The barrel of a double-acting air cylinder (5,000 a year, 10 bar, 15 bar proof) guides an 80 mm piston whose seal measures 81.4 mm when free. Measured inward from each of its end faces, 171 mm apart, a DIN 472 ring of 82 × 2.5 mm starts at 5.3 mm and takes blows of 12.7 kN from an 81.9 mm closure behind it; the closure has its O-ring at 11.1 mm, a 30° stop cone from 13.75 mm and its inner rim at 16 mm, and the piston seal comes no nearer than 25 mm. It also takes G3/8 fittings with 8 mm of thread, on one side, 19 mm from each end; four M10 cap screws on a 77 mm square, heads sunk at either end; 4 mm round switches on all sides and M3 square nuts on three, within 110 × 115 mm.

Switch grooves, nut slots and screw holes all run the full length, so an extrusion gives them with no machining. 6063-T6 extrudes well and takes a hard anodised bore.

The section is 98 mm square. A strip 6 mm higher gives the ports 9 mm of full thread. The screw holes are 11 mm, counterbored 17.5 × 13.5 mm at both ends.

Bore and seats are turned in one chucking, 0.04 mm over size for the coating. Each 82 mm seat ends on an 81 mm ridge with 30° flanks, which stops the closure's cone. Behind it, a relief of 81.8 mm runs from 15.9 to 22 mm deep. The 5.5 mm air drilling opens there, so the free piston seal passes it untouched, and a 30° cone then closes the seal into the bore.

The ring groove is 85.5 mm across. Its 5.3 mm land sees only 9 MPa of shear under the blow. The wall left under the nut slots there is 2.25 mm.

The model, in CadQuery:

```python
"""Body. The origin is on the bore's axis, midway between the end faces; the bore runs along x and the ports face up, toward +z."""

import math
import cadquery as cq

BORE = 80
STROKE = 110
SIDE = 98
DEAD_LENGTH = 61  # rings, collars, bumpers and piston
LENGTH = DEAD_LENGTH + STROKE
CORNER_R = 5
FLANK = 45.5  # the sunk faces between the corner lobes, from the axis
LOBE_TOP, LOBE_ROOT = 32.5, 28  # where a lobe's slope ends and starts, from the middle of a face
STRIP_H, STRIP_TOP, STRIP_ROOT = 6, 26, 29  # port strip
BLEND_R, EDGE_R = 1.5, 0.5
SLOT_AT = 21  # switch grooves, from the middle of each face
SLOT_D, SLOT_THROAT, SLOT_SINK, SLOT_LIP_R = 4.3, 3.2, 2.9, 1  # C-slot for 4 mm round switches
RAIL_W = 9
RAIL_MOUTH, RAIL_NUT_W, RAIL_NUT_H, RAIL_LIP = 3.4, 5.7, 2.3, 1.7  # T-slot for a DIN 562 M3 square nut
RAIL_TURNS = (90, 180, 270)  # both sides and underneath
MOUNT_PITCH, MOUNT_D = 77, 11  # for four ISO 4762 M10 screws
MOUNT_CBORE, MOUNT_CBORE_DEPTH = 17.5, 13.5
BREAK = 0.3
COAT_ROOM = 0.04
SEAT_D, SEAT_DEPTH = 82, 14
RIDGE_D, RIDGE_W = 81, 0.3  # the collar stops on this ridge
AIR_RELIEF_D, AIR_RELIEF_END = 81.8, 22  # wider than the free piston seal, which so passes the air drilling untouched
SHOULDER_ANGLE = 30  # both flanks of the ridge, and the cone that leads the piston seal from the relief into the bore
MOUTH_LEAD, LEAD_ANGLE = 1.5, 20
RING_LAND, RING_GROOVE_D, RING_GROOVE_W = 5.3, 85.5, 2.65  # DIN 472, 82 x 2.5
GROOVE_LEAD = 0.8  # eases the gasket past the groove's unloaded edge
PORT_IN = 19  # from each end
PORT_D = 16.66
PORT_CORE = 15.25
PORT_MOUTH = 17.6
PORT_FULL_THREAD, PORT_RUN_OUT = 9, 2  # for push-in fittings with 8 of thread; a bottoming tap's lead of 1.5 pitches lies below it
PORT_DEPTH = 13.1  # its floor lies inboard of the collar's gasket, with the same air on both sides
AIR_D = 5.5
PORT_Z = SIDE / 2 + STRIP_H
PORT_X = LENGTH / 2 - PORT_IN
PORT_THREAD_DEPTH = PORT_FULL_THREAD + PORT_RUN_OUT
BORE_CUT, SEAT_CUT = BORE + COAT_ROOM, SEAT_D + COAT_ROOM
LEAD = math.tan(math.radians(LEAD_ANGLE))
SHOULDER = math.tan(math.radians(SHOULDER_ANGLE))


def body_section(bore=BORE_CUT):
    """The extruded section, port strip up."""
    half = SIDE / 2
    flank = (  # what one face loses between its lobes
        cq.Workplane("YZ")
        .polyline([(-LOBE_ROOT, FLANK), (LOBE_ROOT, FLANK), (LOBE_TOP, half), (-LOBE_TOP, half)])
        .close()
        .extrude(LENGTH / 2, both=True)
        .pushPoints([(x, FLANK - SLOT_SINK + SLOT_D / 2) for x in (-SLOT_AT, SLOT_AT)])
        .rect(SLOT_THROAT, SLOT_D)
        .extrude(LENGTH / 2, both=True)
        .pushPoints([(x, FLANK - SLOT_SINK) for x in (-SLOT_AT, SLOT_AT)])
        .circle(SLOT_D / 2)
        .extrude(LENGTH / 2, both=True)
    )
    strip = (
        cq.Workplane("YZ")
        .polyline([(-STRIP_ROOT / 2, FLANK), (STRIP_ROOT / 2, FLANK), (STRIP_TOP / 2, PORT_Z), (-STRIP_TOP / 2, PORT_Z)])
        .close()
        .extrude(LENGTH / 2, both=True)
    )
    rail = cq.Workplane("YZ").center(0, (FLANK + half) / 2).rect(RAIL_W, half - FLANK).extrude(LENGTH / 2, both=True)
    rail_slot = (
        cq.Workplane("YZ")
        .pushPoints([(0, half - RAIL_LIP - RAIL_NUT_H / 2)])
        .rect(RAIL_NUT_W, RAIL_NUT_H)
        .extrude(LENGTH / 2, both=True)
        .pushPoints([(0, half - (RAIL_LIP + RAIL_NUT_H) / 2)])
        .rect(RAIL_MOUTH, RAIL_NUT_H + RAIL_LIP)
        .extrude(LENGTH / 2, both=True)
    )

    section = cq.Workplane("YZ").rect(SIDE, SIDE).extrude(LENGTH / 2, both=True).edges("|X").fillet(CORNER_R)
    for turn in (0, 90, 180, 270):
        section = section.cut(flank.rotate((0, 0, 0), (1, 0, 0), turn))
    section = section.union(strip)
    for turn in RAIL_TURNS:
        section = section.union(rail.rotate((0, 0, 0), (1, 0, 0), turn))
        section = section.cut(rail_slot.rotate((0, 0, 0), (1, 0, 0), turn))

    def across(edge):
        """Where a lengthwise edge lies: along a face, out from the axis."""
        c = edge.Center()
        return sorted((abs(c.y), abs(c.z)))

    def corners(*places):
        """The corners at these places (along a face, out from the axis), on all four faces."""
        return lambda edge: any(math.dist(across(edge), p) < 0.01 for p in places)

    slot_edges = (SLOT_AT - SLOT_THROAT / 2, SLOT_AT + SLOT_THROAT / 2)
    throat = FLANK - SLOT_SINK + math.sqrt(SLOT_D ** 2 - SLOT_THROAT ** 2) / 2
    blends = corners((LOBE_ROOT, FLANK), (LOBE_TOP, half), (STRIP_TOP / 2, PORT_Z), (STRIP_ROOT / 2, FLANK))
    section = section.edges("|X").filter(blends).fillet(BLEND_R)
    section = section.edges("|X").filter(corners(*[(edge, FLANK) for edge in slot_edges])).fillet(SLOT_LIP_R)
    section = section.edges("|X").filter(corners(*[(edge, throat) for edge in slot_edges])).fillet(EDGE_R)
    section = section.edges("|X").filter(lambda edge: across(edge)[0] < RAIL_W / 2 + 0.01).fillet(EDGE_R)

    holes = (
        cq.Workplane("YZ")
        .circle(bore / 2)
        .extrude(LENGTH / 2, both=True)
        .rarray(MOUNT_PITCH, MOUNT_PITCH, 2, 2)
        .circle(MOUNT_D / 2)
        .extrude(LENGTH / 2, both=True)
    )
    return section.cut(holes)


def seat_outline():
    """(radius, depth) from an end face into the bore: mouth, collar seat, ridge, relief at the air drilling, lead-in for the piston seal."""
    seat, ridge, relief, bore = SEAT_CUT / 2, RIDGE_D / 2, AIR_RELIEF_D / 2, BORE_CUT / 2
    crest = SEAT_DEPTH + (seat - ridge) / SHOULDER
    return [(seat + MOUTH_LEAD * LEAD, 0), (seat, MOUTH_LEAD), (seat, SEAT_DEPTH), (ridge, crest), (ridge, crest + RIDGE_W),
            (relief, crest + RIDGE_W + (relief - ridge) / SHOULDER), (relief, AIR_RELIEF_END), (bore, AIR_RELIEF_END + (relief - bore) / SHOULDER)]


# collar seats, reliefs and ring grooves
seat = seat_outline()
groove_end = RING_LAND + RING_GROOVE_W
groove = [
    (0, RING_LAND),
    (RING_GROOVE_D / 2, RING_LAND),
    (RING_GROOVE_D / 2, groove_end),
    (SEAT_CUT / 2 + GROOVE_LEAD * SHOULDER, groove_end),
    (SEAT_CUT / 2, groove_end + GROOVE_LEAD),
    (0, groove_end + GROOVE_LEAD),
]
end_cut = (
    cq.Workplane("XY")
    .polyline([(depth - LENGTH / 2, r) for r, depth in [*seat[::-1], (0, 0), (0, seat[-1][1])]])
    .close()
    .revolve(360, (0, 0, 0), (1, 0, 0))
    .polyline([(depth - LENGTH / 2, r) for r, depth in groove])
    .close()
    .revolve(360, (0, 0, 0), (1, 0, 0))
)
body = body_section().cut(end_cut).cut(end_cut.mirror("YZ"))

for way in (-1, 1):  # counterbores for the mounting screws
    end = cq.Plane(origin=(way * LENGTH / 2, 0, 0), xDir=(0, 1, 0), normal=(way, 0, 0))
    body = (
        body.copyWorkplane(cq.Workplane(end))
        .rarray(MOUNT_PITCH, MOUNT_PITCH, 2, 2)
        .cskHole(MOUNT_CBORE, MOUNT_CBORE + 2 * BREAK, 90, MOUNT_CBORE_DEPTH)
    )

ports = [(-PORT_X, 0), (PORT_X, 0)]
body = (
    body.copyWorkplane(cq.Workplane("XY", origin=(0, 0, PORT_Z)))
    .pushPoints(ports)
    .cskHole(PORT_D, PORT_MOUTH, 90, PORT_THREAD_DEPTH)
    .pushPoints(ports)
    .hole(PORT_CORE, PORT_DEPTH)
    .pushPoints(ports)
    .hole(AIR_D, PORT_Z)
)

result = body
```
